Suction dries the floor between two curved blades behind a scrubbing robot. You design the front one. It has to let the dirty water and some air in from ahead, yet keep close enough to the floor for the air to carry the water off. It is a wear part: 800 a year for new machines, plus spares.

Sizes in mm; x from the centre line, y rearward from the drive axle, z from the floor.
- Behind it stands a steel rib from z 24 to 58. Its front face has a radius of 600 about y −382, and runs to x ±372.
- A 2 mm strap, z 27 to 53, clamps it from ahead with six M5 screws at x ±66, ±200 and ±330, z 40. The screws allow for a blade of 3.
- The ceiling above is at z 58.
- At work the whole tool sinks 3, and the blade drags rearward over hard, wet floors.

The blade must follow small dips and bend without a set, so I choose natural rubber sheet, 3 mm thick. It is soft and cheap to replace; its weakness is oil, which swells it. The strip is cut flat, about 800 mm long, and takes its curve when it is clamped to the rib. No mould is needed.

It reaches from the floor to z 57, 1 mm under the ceiling. Below the rib 24 mm hang free. When the tool sinks by 3 mm, this lip leans back by about 29°, and so bears on its edge.

A closed lip would push the water ahead of it. Six notches, 6 mm wide and 12 high, let water and air through. With the tool down, about 10 mm of their height stays open, some 380 mm² in all. They are spread from x −270 to 270, between the screws, so the air sweeps most of the width. The six screw holes are 5.5 mm.

The part in build123d (millimetres):

```python
"""Front blade."""

import math
from build123d import *

def around(radius, degrees, about=(0, 0)):
    return about[0] + radius * math.cos(math.radians(degrees)), about[1] + radius * math.sin(math.radians(degrees))


BEAM_Z = 58
BEAM_HALF = 372
BLADE_T = 3
RIB_T = 5
REAR_ARC, FRONT_ARC = (490, -212), (600, -382)  # radius and centre of the faces that the blades lie on
RIB_Z, STRAP_Z, STRAP_SCREW_Z = 24, (27, 53), 40
STRAP_SCREWS = (-330, -200, -66, 66, 200, 330)


def outline(corners, plane=Plane.XY):
    """A closed wire through the corners, each rounded to its radius."""
    spots, runs, edges = [plane.from_local_coords((c[0], c[1], 0)) for c in corners], [], []
    for i, (corner, spot) in enumerate(zip(corners, spots)):
        a, b = (spots[i - 1] - spot).normalized(), (spots[(i + 1) % len(spots)] - spot).normalized()
        half, radius = math.radians(a.get_angle(b)) / 2, corner[2] if len(corner) > 2 else 0
        back, crown = radius / math.tan(half), radius / math.sin(half) - radius
        runs.append((spot + a * back, spot + (a + b).normalized() * crown, spot + b * back) if radius else (spot,))
    for run, following in zip(runs, runs[1:] + runs[:1]):
        if len(run) == 3:
            edges.append(Edge.make_three_point_arc(*run))
        if (following[0] - run[-1]).length > 1e-6:
            edges.append(Edge.make_line(run[-1], following[0]))
    return Wire(edges)


def prism(corners, plane, start, end):
    return Solid.extrude(Face(outline(corners, plane.offset(start))), plane.z_dir * (end - start))


def oblong(w, h, r=0, at=(0, 0)):
    return [(at[0] + u * w / 2, at[1] + v * h / 2, *([r] if r else [])) for u, v in ((-1, -1), (1, -1), (1, 1), (-1, 1))]


def rod(d, start, end):
    way = Vector(end) - Vector(start)
    return Solid.make_cylinder(d / 2, way.length, Plane(start, z_dir=way))


def bores(holes):
    """Cutters for holes given as (plane of the mouth, diameter, depth)."""
    return [rod(d, at.offset(2).origin, at.offset(-depth).origin) for at, d, depth in holes]


STRIPS = {"Rear rib": (REAR_ARC, -RIB_T, RIB_T, RIB_Z, BEAM_Z, 5), "Rear blade": (REAR_ARC, 0, BLADE_T, 0, BEAM_Z - 1, 5.5), "Rear strap": (REAR_ARC, BLADE_T, 2, *STRAP_Z, 5.5),
          "Front rib": (FRONT_ARC, 0, RIB_T, RIB_Z, BEAM_Z, 5), "Front blade": (FRONT_ARC, -BLADE_T, BLADE_T, 0, BEAM_Z - 1, 5.5), "Front strap": (FRONT_ARC, -BLADE_T - 2, 2, *STRAP_Z, 5.5)}
NOTCHES, NOTCH = (-270, -165, -55, 55, 165, 270), (6, 12)  # let water and air in under the front blade


def arc_angle(arc, x):
    return math.degrees(math.asin(x / arc[0]))


def arc_seat(arc, x, out, z):
    """A plane on the arc that faces away from its centre."""
    angle = 90 - arc_angle(arc, x)
    return Plane((*around(arc[0] + out, angle, (0, arc[1])), z), x_dir=(*around(1, angle + 90), 0), z_dir=(*around(1, angle), 0))


name = "Front blade"

arc, out, t, z0, z1, hole = STRIPS[name]
sweep_angle = 2 * arc_angle(arc, BEAM_HALF)
start = Plane((0, arc[1], 0), x_dir=(*around(1, 90 - sweep_angle / 2), 0), z_dir=(*around(1, -sweep_angle / 2), 0))
with BuildPart() as part:
    add(Solid.revolve(Face(outline(oblong(t, z1 - z0, at=(arc[0] + out + t / 2, (z0 + z1) / 2)), start)), sweep_angle, Axis((0, arc[1], 0), (0, 0, 1))))
    add(bores([(arc_seat(arc, x, out + t, STRAP_SCREW_Z), hole, t + 2) for x in STRAP_SCREWS]), mode=Mode.SUBTRACT)
    if name == "Front blade":
        add([prism(oblong(NOTCH[0], 2 * NOTCH[1]), arc_seat(arc, x, out, 0), -2, t + 2) for x in NOTCHES], mode=Mode.SUBTRACT)

result = part.part
```
